The cross-member of a camera gimbal: it turns on the roll motor and carries a side plate at each end. Datum: roll axis; x runs along the bar.
- Roll motor: 12 mm pilot, four M3 threads on a 22 mm circle at 45 degrees.
- Side plates: against end faces at x = -104 and 97. Each takes two M3 screws 7 mm apart and two 2 mm dowels 15 mm apart, across the bar's height and centred on the axis, all 3 mm in front of the roll motor's face.
- Roll stop: a fixed 6 mm post, 27 mm below the axis. The bar must meet it at 50 degrees either way.
- Allow for 0.87 kg on the side plates, 78 mm in front of the bar; 3 g in a landing. Twist blurs the picture.
- Quantity: 120 a year.

With the load 78 mm in front, the bar twists more than it bends. Each half carries 0.43 kg, or 0.33 N m. A solid 20 x 6 mm section twists over its free 75 mm enough to lower the camera by about 0.06 mm.

To save weight there are eight round 10 mm holes, not long slots: the webs between them keep the two edges working together in torsion. The holes still cost stiffness. If the two 5 x 6 mm strips beside each hole worked alone, 40 of the 75 mm would have a torsion constant of 250 mm4 instead of 1170, and the camera would sink by 330 N mm / 26,000 MPa x (35 / 1170 + 40 / 250) x 78 mm = 0.19 mm. The true figure lies between 0.06 and 0.19 mm. A steady sag does not blur the picture, but a swinging twist does. On this spring the load swings at sqrt(9810 / sag) / (2 x pi), which is 36 Hz for 0.19 mm and 64 Hz for 0.06 mm. That is acceptable: it lies above the gimbal's own slow corrections and below the rotors, which hover at 73 Hz or more and whose shake the gimbal's damper balls soften.

The bar is milled from 6061-T6 plate. The 20 mm height also leaves metal outside the dowels. Threads and reamed dowel holes enter the ends, and the last round hole stops short of them.

Round the motor the bar widens to a 54 mm long block, 28.7 mm high. That height comes from the stop: at 50 degrees the post's centre is 27 x cos 50 = 17.4 mm from the bar's middle, less its 3 mm radius. The post then lands on a flat shoulder.

The model, in build123d:

```python
"""Yoke bar. The shoulders beside its hub meet the roll stop."""

import math
from build123d import *

M3 = 3
M3_CORE = 2.5
M3_CLEAR = 3.4
CUTTER_R = 3.2
PIN_PRESS = 0.02
PILLAR_D = 6
G_PILOT = 12
G_BELL_PCD = 22
END_THREAD = 8.5
BAR_X = (-104, 97)
BAR_T = 6
BAR_H = 20
BAR_PITCH = 7
BAR_HOLE, BAR_HOLES_X = 10, range(32, 81, 16)  # round holes keep the bar stiff in torsion
PEG_D = 2
PEG_DEPTH = 5
BAR_PEGS = 15
ROLL_STOP = 50
ROLL_STOP_R = 27
LOW = (Align.CENTER, Align.CENTER, Align.MIN)
CUT = Mode.SUBTRACT


def circle_of(pcd, count=4, start=45):
    return [(pcd / 2 * math.cos(math.radians(start + 360 * k / count)), pcd / 2 * math.sin(math.radians(start + 360 * k / count))) for k in range(count)]


def holes(d, depth, at, along=(0, 0, -1), core=0):
    """Cuts a hole at each mouth; with core it is a blind thread, whose drill goes on for 1.5."""
    for mouth in at:
        with Locations(Plane(origin=mouth, z_dir=along)):
            Cylinder(d / 2, depth, align=LOW, mode=CUT)
            if core:
                Cylinder(core / 2, depth + 1.5, align=LOW, mode=CUT)


def peg_holes(at, along):
    """Blind reamed holes, tight on their dowels."""
    holes(PEG_D - PIN_PRESS, PEG_DEPTH + 0.5, at, along, core=PEG_D - 0.2)


def motor_face(pilot, pcd):
    """The pilot and screw holes that take a gimbal motor's base or bell."""
    with BuildSketch() as sketch:
        Circle(pilot / 2 + 0.1)
        with Locations(*circle_of(pcd)):
            Circle(M3_CLEAR / 2)
    return sketch.sketch


face, shoulder = motor_face(G_PILOT - 0.1, G_BELL_PCD), ROLL_STOP_R * math.cos(math.radians(ROLL_STOP)) - PILLAR_D / 2
with BuildPart() as bar:
    with BuildSketch() as plan:
        with Locations((sum(BAR_X) / 2, 0)):
            Rectangle(BAR_X[1] - BAR_X[0], BAR_H)
        Rectangle(2 * ROLL_STOP_R, 2 * shoulder)
        fillet(plan.vertices().filter_by(lambda v: abs(v.X) < ROLL_STOP_R + 1 and abs(v.Y) < shoulder - 1), CUTTER_R)
        fillet(plan.vertices().filter_by(lambda v: abs(v.Y) > shoulder - 0.1), 1)
        with Locations(*[(side * x, 0) for side in (1, -1) for x in BAR_HOLES_X]):
            Circle(BAR_HOLE / 2, mode=CUT)
    extrude(amount=BAR_T)
    extrude(face, BAR_T, mode=CUT)
    for end, way in zip(BAR_X, (1, -1)):
        holes(M3, END_THREAD, [(end, side * BAR_PITCH / 2, BAR_T / 2) for side in (1, -1)], (way, 0, 0), core=M3_CORE)
        peg_holes([(end, side * BAR_PEGS / 2, BAR_T / 2) for side in (1, -1)], (way, 0, 0))

result = bar.part
```
